Users note the fore-and-aft position of a microscope stage so that they can find a spot on a slide again. The stage carries a millimetre scale on its right side. This part stays with the fixed bed and lets the scale be read to 0.1 mm.

Heights are from the bed's underside, other distances from the light axis:

- The bed has two M3 threads in its underside, 27 mm to the right, at 19.5 and 26.5 mm forward.
- The stage's side wall stands 61 mm to the right at its lower edge, which is 3.5 mm up. The stage slides 30 mm past this part and must not touch it.
- The scale's lower edge is 11 mm up and its face about 61.6 mm to the right. Only the stretch from 18 to 28 mm forward has scale lines above it at every stage position.

It carries no working load, but is wiped daily with 70% ethanol. Make 2,000 a year.

The lines must sit beside a moving scale, while the only fixing is under the bed, 34 mm further in. One bent strip covers that: a flat leg passes below the stage, and a short upright leg carries the lines.

I laser-cut it from 1 mm stainless 304, which needs no coating against ethanol, and fold it once with a 1 mm inside radius. It is 14 mm wide.

The upright stands 0.4 mm outside the stage's wall. Its top edge is 10.5 mm up, so only 0.5 mm separates it from the scale. The lines are on its outer face, 0.8 mm further out than the scale's face, so they read true to 0.1 mm only when seen square from the side: a view 7° askew along the travel shifts the reading by 0.1 mm.

Eleven lines, 0.9 mm apart, span 9 mm. Against millimetre lines, each next line that agrees means 0.1 mm. They run from 18.5 to 27.5 mm forward, inside the stretch that always has scale above it. Every fifth line is 3.5 mm long, the others 2 mm.

The two 3.4 mm holes leave 0.2 mm each way to adjust the strip.

CAD program (FreeCAD, mm):

```python
"""Vernier. From the light axis x runs forward and y to the right; z runs up, with the bed's underside at z = 130."""

import math

import FreeCAD as App
import Part
from FreeCAD import Vector

SHEET = 1
STAGE_W = 122
BED_Z = (130, 138)
VERNIER_X = (16, 30)
VERNIER_HOLES = [Vector(x, 27, BED_Z[0]) for x in (VERNIER_X[0] + 3.5, VERNIER_X[1] - 3.5)]


def clear(point, along, m, depth):
    start = point - along * 0.5
    return Part.makeCylinder((m + 0.4) / 2, depth + 0.5, start, along)


def ticks(count, step):
    """Place and length of each tick of a scale."""
    return [(k * step, 2 if k % 5 else 3.5) for k in range(count + 1)]


VERNIER_Y, VERNIER_TOP, VERNIER_ZERO, VERNIER_TICKS = (22, STAGE_W / 2 + 0.4), 140.5, 18.5, ticks(10, 0.9)

face = VERNIER_Y[1] + SHEET
bend_y, bend_z = VERNIER_Y[1] - SHEET, BED_Z[0] + SHEET


def on_side(y, z):
    return Vector(VERNIER_X[0], y, z)


def bend(r):
    """The quarter circle of the bend, from the bed up to the scale."""
    c = r * math.sqrt(0.5)
    return Part.Arc(on_side(bend_y, bend_z - r), on_side(bend_y + c, bend_z - c), on_side(bend_y + r, bend_z)).toShape()


outer = [
    on_side(VERNIER_Y[0], BED_Z[0] - SHEET),
    on_side(bend_y, BED_Z[0] - SHEET),
    on_side(face, bend_z),
    on_side(face, VERNIER_TOP),
]
inner = [
    on_side(VERNIER_Y[1], VERNIER_TOP),
    on_side(VERNIER_Y[1], bend_z),
    on_side(bend_y, BED_Z[0]),
    on_side(VERNIER_Y[0], BED_Z[0]),
]
bent = Part.Wire([
    Part.LineSegment(outer[0], outer[1]).toShape(),
    bend(2 * SHEET),
    Part.LineSegment(outer[2], outer[3]).toShape(),
    Part.LineSegment(outer[3], inner[0]).toShape(),
    Part.LineSegment(inner[0], inner[1]).toShape(),
    bend(SHEET),
    Part.LineSegment(inner[2], inner[3]).toShape(),
    Part.LineSegment(inner[3], outer[0]).toShape(),
])
vernier = Part.Face(bent).extrude(Vector(VERNIER_X[1] - VERNIER_X[0], 0, 0))

# The cutters stand 1 mm proud of the face and the top
cutters = [
    Part.makeBox(0.2, 0.3 + 1, long + 1, Vector(VERNIER_ZERO + u - 0.1, face - 0.3, VERNIER_TOP - long))
    for u, long in VERNIER_TICKS
]
cutters += [clear(p, Vector(0, 0, -1), 3, 2) for p in VERNIER_HOLES]
vernier = vernier.cut(cutters)

result = vernier
Part.show(result)
```
